This is the left side of a shallow desk drawer that slides on wooden runners. Lengths are from the drawer's face, heights from the runner.

- The drawer's front is 20 mm thick. It can be cut 12 mm deep from behind, and must not pull off.
- The bottom is 6 mm plywood, with its underside at 8 mm.
- The drawer's back is 12 mm thick, from 698 to 710 mm, and stands on the bottom.
- Strips above the drawer have their undersides at 103 mm. The carcase ends at 898 mm.
- The drawer must stay held when it is pulled out 713 mm. Full, it weighs 13 kg, with its centre at 359 mm.
- It is often taken out, and must go back in easily between the opening's walls and under the strips.
- Timber swells about 1.1% across the grain in damp seasons.

The desk needs 360 of them a year.

What holds an open drawer is the length of side still inside, so I run this piece on to 890 mm, 180 mm past the back. At 713 mm of travel it bears on the strip above 162 mm inside the carcase. Each side's share there is 13 x 9.81 / 2 x 354 / 162 = 139 N.

It is pine, 10 mm thick and 101 mm high, which leaves 2 mm above for about 1.1 mm of swelling. The bottom's groove and the back's housing are 4 mm deep, so 6 mm is left. At the housing the bending stress is about 139 x 162 / (6 x 101² / 6) = 2.2 MPa.

Four dovetails, 12 mm long and 6 mm thick, lock into the front against pulling. The inner 4 mm of the side stops behind them as a shoulder and covers the sockets.

The rear end is bevelled 15 x 8 mm on top and cut 20° off square, so that the outer face stops 3.6 mm short, to lead in. All is routed; the sliding faces are waxed.

The part in CadQuery (millimetres):

```python
"""Top drawer left side.

It lies on its outer face: X runs back from the tails' tips, 8 mm behind the drawer's face, and Y up from the runner.
"""

from math import cos, radians, sin, tan
import cadquery as cq

TOP_H = 123
PLY = 6  # the drawer's bottom
PLAY = 0.2
GROOVE_W = PLY + PLAY
KICKER_T = 20
TOP_GAP = 2
DRAWER_L, FRONT_T, SIDE_T, BACK_T = 890, 20, 10, 12
BACK_IN = 180  # the sides run on past the back, and carry the drawer when all of its inside is out
LEAD_L, LEAD_H, LEAD_BEVEL = 15, 8, 20  # the sides' rear ends lead in under the strips above and between the opening's walls; the bevel is in degrees off square
BOTTOM_Z = 8
DRAWER_GROOVE_D = 4
TAIL_L, TAIL_T, TAIL_NECK, TAIL_ANGLE = 12, 6, 12, 8  # half-blind dovetails
TAIL_FIRST = 13
TAIL_PITCH = 26
TAIL_RELIEF_R = 2
FLARE = TAIL_L * tan(radians(TAIL_ANGLE))
BACK_Y, BACK_Z = DRAWER_L - BACK_IN - BACK_T / 2, BOTTOM_Z + PLY
SIDE_L, SIDE_Y = DRAWER_L - FRONT_T + TAIL_L, FRONT_T - TAIL_L
SIDE_H = TOP_H - TOP_GAP - KICKER_T
BOTH = (-1, 1)


def trench(x, y, length, width, depth):
    """A groove, housing or rebate in the upper face, centred on x, y."""
    return cq.Workplane(origin=(x, y, SIDE_T - depth)).box(length, width, depth, centered=(True, True, False))


def tails(side_h):
    """Heights of the dovetails, evenly spaced."""
    spread = side_h - 2 * TAIL_FIRST
    gaps = round(spread / TAIL_PITCH)
    return [TAIL_FIRST + k * spread / gaps for k in range(gaps + 1)]


def tail_gap(pitch):
    """What is cut away between two tails; its corners are relieved for the pin."""
    half, slope = (pitch - TAIL_NECK + PLAY) / 2, radians(90 - TAIL_ANGLE) / 2
    reliefs = (
        cq.Workplane()
        .pushPoints([(TAIL_L - TAIL_RELIEF_R * cos(slope), s * (half - TAIL_RELIEF_R * sin(slope))) for s in BOTH])
        .circle(TAIL_RELIEF_R + PLAY / 4)
        .extrude(SIDE_T)
    )
    return (
        cq.Workplane()
        .polyline([(-TAIL_L, 2 * FLARE - half), (TAIL_L, -half), (TAIL_L, half), (-TAIL_L, half - 2 * FLARE)])
        .close()
        .extrude(SIDE_T)
        .union(reliefs)
    )


heights = tails(SIDE_H)
pitch = heights[1] - heights[0]
side = (  # the left one
    cq.Workplane("XZ")
    .polyline([(0, 0), (SIDE_L - SIDE_T * tan(radians(LEAD_BEVEL)), 0), (SIDE_L, SIDE_T), (0, SIDE_T)])
    .close()
    .extrude(-SIDE_H)
    .cut(trench(TAIL_L / 2, SIDE_H / 2, TAIL_L, SIDE_H, SIDE_T - TAIL_T))  # its shoulder covers the sockets
    .cut(trench(SIDE_L / 2, BOTTOM_Z + PLY / 2, SIDE_L, GROOVE_W, DRAWER_GROOVE_D))
    .cut(trench(BACK_Y - SIDE_Y, BACK_Z + SIDE_H / 2, BACK_T + PLAY, SIDE_H, DRAWER_GROOVE_D))
)
gap = tail_gap(pitch)
for y in [*heights, heights[-1] + pitch]:
    side = side.cut(gap.translate((0, y - pitch / 2, 0)))
lead = (
    cq.Workplane(origin=(SIDE_L, SIDE_H, 0))
    .polyline([(0, 0), (-LEAD_L, 0), (0, -LEAD_H)])
    .close()
    .extrude(SIDE_T)
)

result = side.cut(lead)
```
